Design the forearm cuff of a sensor glove. It holds the glove's electronics box on the arm and anchors the cloth that comes from the hand.

- Forearm under the cuff: an oval 66 mm wide and 42 mm high, 180 mm round. Other wearers measure 175 to 215 mm.
- On top sits the box's mounting pad, 56 mm along the arm by 40 mm across. It starts 46 mm behind the wrist's axis and ends at 102 mm. The box weighs under 80 g.
- A thin cloth leaf, 30 mm wide, comes from the hand at the top. It is sewn inside the cuff's front edge and ends 52 mm behind the wrist.
- A therapist opens and closes it with one hand, many times a day, on tender skin.
- It is washed with the glove.
- 500 a year.

One long band wraps the arm and closes over its own start, so a single piece covers the whole range of arms. It is padded neoprene, 3 mm thick, cut flat: soft on the skin, washable, and without hard parts.

The band is 58 mm wide, from 44 to 102 mm behind the wrist. That carries the full 56 mm mounting pad and leaves 8 mm of lap for the leaf. Inside it is 66 × 42 mm with bends of 19 mm radius, which is 183 mm round.

The outer end runs on as a tongue that overlaps the start by about 73 mm. On an arm of 215 mm, 41 mm of overlap remain. The tongue lies 2 mm off the layer beneath, room for a pair of hook and loop tapes, which one hand can close at any girth. Its corners are rounded to 10 mm, so that they do not catch and peel. A closed row of stitches on the tongue holds the hook tape.

The model, in OpenSCAD:

```openscad
// Cuff.
//
// X runs across the arm toward the thumb, Y along it toward the hand, Z up.
// The band's middle lies at Y = 0, and the wrist's axis at Y = 73.

$fn = 180;
eps = 0.01;

ARM_Z = 29;  // height of the forearm's axis and of the wrist
STITCH_W = 0.7;
STITCH_IN = 2.2;
HEM_DEEP = 0.25;  // depth of the row of stitches
CUFF_W = 58;
CUFF_T = 3;
// inside
CUFF_HALF = 33;
CUFF_HIGH = 21;
CUFF_R = 19;
CUFF_START = 25;
CUFF_TONGUE = 78;
CUFF_HOOKS = [8, 66];
CUFF_CORNER = 10;
FIELD_W = 50;
PATCH_T = 1;

function steps(a, b, count) = [for (k = [0:count]) a + (b - a) * k / count];

// A point on an arc, or on the tangent there; angles count from straight down, toward +X.
function arc_end(centre, r, angle, on = 0) =
    centre + r * [sin(angle), -cos(angle)] + on * [cos(angle), sin(angle)];

// One side of a strap; each bend of its middle line is [centre, radius, start, end].
function strap_side(bends, side, lead, tail) =
    let (a = bends[0], b = bends[len(bends) - 1]) [
        arc_end(a[0], a[1] + side, a[2], -lead),
        for (bend = bends)
            for (angle = steps(bend[2], bend[3], ceil((bend[3] - bend[2]) * $fn / 360)))
                arc_end(bend[0], bend[1] + side, angle),
        arc_end(b[0], b[1] + side, b[3], tail)
    ];

// A strap seen on edge, in the XZ plane.
module strap_section(bends, t, lead, tail) {
    outside = strap_side(bends, t / 2, lead, tail);
    inside = strap_side(bends, -t / 2, lead, tail);
    polygon(concat(outside, [for (k = [len(inside) - 1:-1:0]) inside[k]]));
}

module make_strap(bends, t, width, lead = 0.5, tail = 0.5) {
    rotate([90, 0, 0])
        linear_extrude(height = width, center = true)
            strap_section(bends, t, lead, tail);
}

// A closed row of stitches on the outside of a strap's bend.
module box_stitch(centre, r, start, end, lead, tail, width) {
    bends = [[centre, r, start, end]];
    difference() {
        make_strap(bends, 2 * HEM_DEEP, width, lead, tail);
        make_strap(bends, 1, width - 2 * STITCH_W, lead - STITCH_W, tail - STITCH_W);
    }
}

// centres of its two lower bends
CUFF_CORNERS = [for (side = [-1, 1]) [side * (CUFF_HALF - CUFF_R), ARM_Z - CUFF_HIGH + CUFF_R]];
TONGUE_R = CUFF_R + 1.5 * CUFF_T + 2 * PATCH_T;
TONGUE_END = CUFF_TONGUE - 22;
TONGUE_TAIL = CUFF_CORNER + 0.5;

// One turn round the forearm, and the tongue that closes over its start.
function cuff_line() =
    let (
        r = CUFF_R + CUFF_T / 2,
        x = CUFF_HALF - CUFF_R,
        top = ARM_Z + CUFF_HIGH - CUFF_R
    ) [
        [CUFF_CORNERS[0], r, -CUFF_START, 0],
        [CUFF_CORNERS[1], r, 0, 90],
        [[x, top], r, 90, 180],
        [[-x, top], r, 180, 270],
        [[-x, CUFF_T / 2 + r], r, 270, 360],
        [CUFF_CORNERS[1], TONGUE_R, 0, TONGUE_END]
    ];

// What the rounding takes off the two corners of the tongue's end.
module tongue_corners() {
    translate([CUFF_CORNERS[1][0], 0, CUFF_CORNERS[1][1]])
        rotate([0, -TONGUE_END, 0])
            translate([TONGUE_TAIL, 0, -TONGUE_R])
                linear_extrude(height = CUFF_T + 2 * eps, center = true)
                    for (side = [0, 1])
                        mirror([0, side])
                            translate([-CUFF_CORNER, CUFF_W / 2 - CUFF_CORNER])
                                difference() {
                                    square(CUFF_CORNER + eps);
                                    circle(CUFF_CORNER);
                                }
}

module cuff() {
    difference() {
        make_strap(cuff_line(), CUFF_T, CUFF_W, tail = TONGUE_TAIL);
        tongue_corners();
        box_stitch(CUFF_CORNERS[1], TONGUE_R + CUFF_T / 2, CUFF_HOOKS[0] + 6, TONGUE_END,
                   1.5, 3, FIELD_W - 2 * STITCH_IN);
    }
}

cuff();
```
